A home safe's top and sides arrive as one shell; the base adds floor, back and front sill. Datum: front bottom middle, x right, y back, z up, in mm.

- Shell: inner faces at x ±173.5, top's underside at z 248.5, inside corner radius 1, rear edge at y 250. Its front uprights have 21 wide borders, mitred at 45°. Behind the left one, a lip reaches in to x -144, at y 16 to 23.
- Door: back face at y 16, lower edge at z 22.6. The shell stops it at the left, so the sill must back it up without touching. The right edge swings inward.
- Hinge boss: 18 in diameter, upright on the floor at x 140, y 25. It carries the door plus 200 N and must be located.
- Either floor or back takes four 8 mm anchors.
- Contents weigh up to 150 N.
- 20,000 a year, for dry rooms.

Floor and back are one sheet of 1.5 mm DC01, laser cut and folded, and powder coated once it is welded to the shell. The fold between them replaces a 347 mm weld. The piece goes between the shell's sides for welding. The gap there is 347 wide, and a piece of the same width would have no play, so floor and back are 346.6 wide, 0.2 less a side. The back's top corners are rounded by 1 mm to sit in the shell's folds.

At the front, the sheet folds up into a 21 mm border with mitred ends, turns back, and rises in a 10 mm lip. The lip stands at y 16.6, 0.6 mm behind the door: close enough to back it up, but clear, so the hinge can't bind. It ends at x 124, because the door's hinged edge needs the space beyond. Two ears on the return touch the boss 5 mm either side of its axis and set it for welding.

The anchor holes form the same 240 x 130 mm pattern in floor and back, so one drilling template serves both. The holes are 9 mm: at 8 mm they would be no wider than the anchors, and the coat takes another 0.1 to 0.2 mm. That leaves the anchors at least 0.8 mm of play.

The part in CadQuery (millimetres):

```python
"""Base."""

import cadquery as cq

WIDTH, HEIGHT, DEPTH = 350, 250, 250
SHEET, BEND = 1.5, 1  # BEND: inside radius of the folds
FOLD = BEND + SHEET
RECESS = 12
BORDER = 21
MITRE_GAP = 0.1  # mitres and corner reliefs are drawn without the weld that fills them
SIDE_GAP = 0.2  # play of floor and back at each side of the shell, so that the piece goes in for welding
LIP = 10
LIP_END = 124
LIP_GAP = 0.6  # the left lip stops the door; those of head and sill stand clear, so that the hinge can't bind
ANCHOR_HOLE, ANCHOR_X, ANCHOR_Y, ANCHOR_Z = 9, 120, (70, 200), (60, 190)  # ANCHOR_HOLE: passes an 8 mm anchor once coated
DOOR_T = 4
DOOR_BACK = RECESS + DOOR_T
HINGE_X = 140
SLEEVE_D = 18
HINGE_Y = DOOR_BACK + SLEEVE_D / 2
EAR = (5, 10)
EAR_Y = HINGE_Y - 7.5
LIP_START = BORDER + LIP + 2 - WIDTH / 2


def folded(outline, length, inside, outside):
    """Folded sheet along x: its sharp outline in y and z, rounded at the inside and outside corners of the folds."""
    body = cq.Workplane("YZ", origin=(-length / 2, 0, 0)).polyline(outline).close().extrude(length)
    for corners, radius in ((inside, BEND), (outside, FOLD)):
        for y, z in corners:
            body = body.edges(cq.selectors.NearestToPointSelector((0, y, z))).fillet(radius)
    return body


def sill():
    """Sill of the frame: its lip ends short of the hinge, where two ears of the return locate the boss."""
    half = WIDTH / 2 - MITRE_GAP
    lip_y, return_z = DOOR_BACK + LIP_GAP, BORDER - SHEET
    outline = [
        (FOLD + 1, 0),
        (0, 0),
        (0, BORDER),
        (lip_y, BORDER),
        (lip_y, BORDER + LIP),
        (lip_y + SHEET, BORDER + LIP),
        (lip_y + SHEET, return_z),
        (SHEET, return_z),
        (SHEET, SHEET),
        (FOLD + 1, SHEET),
    ]
    body = folded(
        outline,
        2 * half,
        inside=[(SHEET, SHEET), (SHEET, return_z), (lip_y, BORDER)],
        outside=[(0, 0), (0, BORDER), (lip_y + SHEET, return_z)],
    )

    # Mitred border
    inner = half - BORDER + FOLD
    mitre = [(half - FOLD, 0), (half - FOLD, FOLD), (inner, BORDER - FOLD), (inner, 2 * BORDER)]
    body = body.intersect(
        cq.Workplane("XZ").polyline(mitre + [(-x, z) for x, z in mitre[::-1]]).close().extrude(-DEPTH)
    )

    for start, end in ((-WIDTH / 2, LIP_START), (LIP_END, WIDTH / 2)):
        body = body.cut(
            cq.Workplane("XY", origin=(start, lip_y - BEND, 0)).box(end - start, BORDER, 2 * BORDER, centered=False)
        )

    ears = (
        cq.Workplane("XY", origin=(0, 0, return_z))
        .pushPoints([(HINGE_X + side * sum(EAR) / 2, (RECESS + EAR_Y) / 2) for side in (1, -1)])
        .rect(EAR[1] - EAR[0], EAR_Y - RECESS)
        .extrude(SHEET)
    )
    return body.union(ears)


# Floor and back in one, welded between the sides, as no tool here folds a closed wrapper
part = folded(
    [
        (FOLD, 0),
        (DEPTH, 0),
        (DEPTH, HEIGHT - SHEET),
        (DEPTH - SHEET, HEIGHT - SHEET),
        (DEPTH - SHEET, SHEET),
        (FOLD, SHEET),
    ],
    WIDTH - 2 * (SHEET + SIDE_GAP),
    inside=[(DEPTH - SHEET, SHEET)],
    outside=[(DEPTH, 0)],
)
part = part.edges("|Y").edges(">Z").fillet(BEND)
part = part.union(sill())

floor_anchors = (
    cq.Workplane("XY")
    .pushPoints([(side * ANCHOR_X, y) for side in (1, -1) for y in ANCHOR_Y])
    .circle(ANCHOR_HOLE / 2)
    .extrude(SHEET)
)
back_anchors = (
    cq.Workplane("XZ", origin=(0, DEPTH, 0))
    .pushPoints([(side * ANCHOR_X, z) for side in (1, -1) for z in ANCHOR_Z])
    .circle(ANCHOR_HOLE / 2)
    .extrude(SHEET)
)

result = part.cut(floor_anchors).cut(back_anchors)
```
